A small underwater vehicle needs lift low on each side, beneath the shelf that carries its cables. Coordinates are from the hull's axis: x outward, y lengthwise from the middle, z up.

- At least 1.8 N of net lift from each float in fresh water, kept at 300 m (3 MPa).
- Shelf above: underside at z = -6, from x = 55.5 to 100.
- Hull beside it: 110 mm diameter.
- Cables up to 5.5 mm thick hang under the shelf between x = 62 and 72, along the whole length.
- Two M6 screws pass at x = 91, y = ±93, in sleeves 10 mm outside that carry the clamping force down to a bar below.
- Cable ties occupy the space beyond y = ±109.
- The same piece should fit left and right; 40 a year.

Lift at 3 MPa calls for a rigid closed-cell foam that does not crush. I take a 250 kg/m³ subsea grade with a crush point of 5 MPa and rout it from block.

The float is 44 mm wide, from x = 56 to the shelf's edge, 204 long and 35 deep. Less its cuts that is 0.28 litres, and 0.28 × 0.75 kg gives 2.1 N. Its ends at y = ±102 stay clear of the ties.

A step 20 wide and 7 deep along the upper inner edge leaves 1.5 mm under the thickest cable. The holes are 10.2 mm, so the sleeves slip through and the screws never squeeze the foam. Everything is symmetrical end to end, and half a turn makes a left float of a right one. Rounded corners of 5 mm chip less in handling.

The part in CadQuery (millimetres):

```python
"""Side float."""

import cadquery as cq

SIDES = (1, -1)
PLATE_Y = 190
DECK_X, DECK_T = 100, 12
CHANNEL_X = 76
FLOAT_CHANNEL_Z = 13
FLOAT_BORE = 112
SIDE_FLOAT_L = 204
SIDE_FLOAT_H = 35
FLOAT_SCREW_X, FLOAT_SCREW_Y = 91, 93
FLOAT_SLEEVE_HOLE = 10.2
FLOAT_HOLES = [(FLOAT_SCREW_X, s * FLOAT_SCREW_Y) for s in SIDES]

channel = cq.Workplane("XY").box(2 * CHANNEL_X, 2 * PLATE_Y, 2 * FLOAT_CHANNEL_Z)

block = (
    cq.Workplane("XY", origin=(0, 0, -DECK_T / 2))
    .center((DECK_X + FLOAT_BORE / 2) / 2, 0)
    .rect(DECK_X - FLOAT_BORE / 2, SIDE_FLOAT_L)
    .extrude(-SIDE_FLOAT_H)
    .edges("|Z")
    .fillet(5)
    .cut(channel)
    .copyWorkplane(cq.Workplane("XY"))
    .pushPoints(FLOAT_HOLES)
    .hole(FLOAT_SLEEVE_HOLE)
)

result = block
```
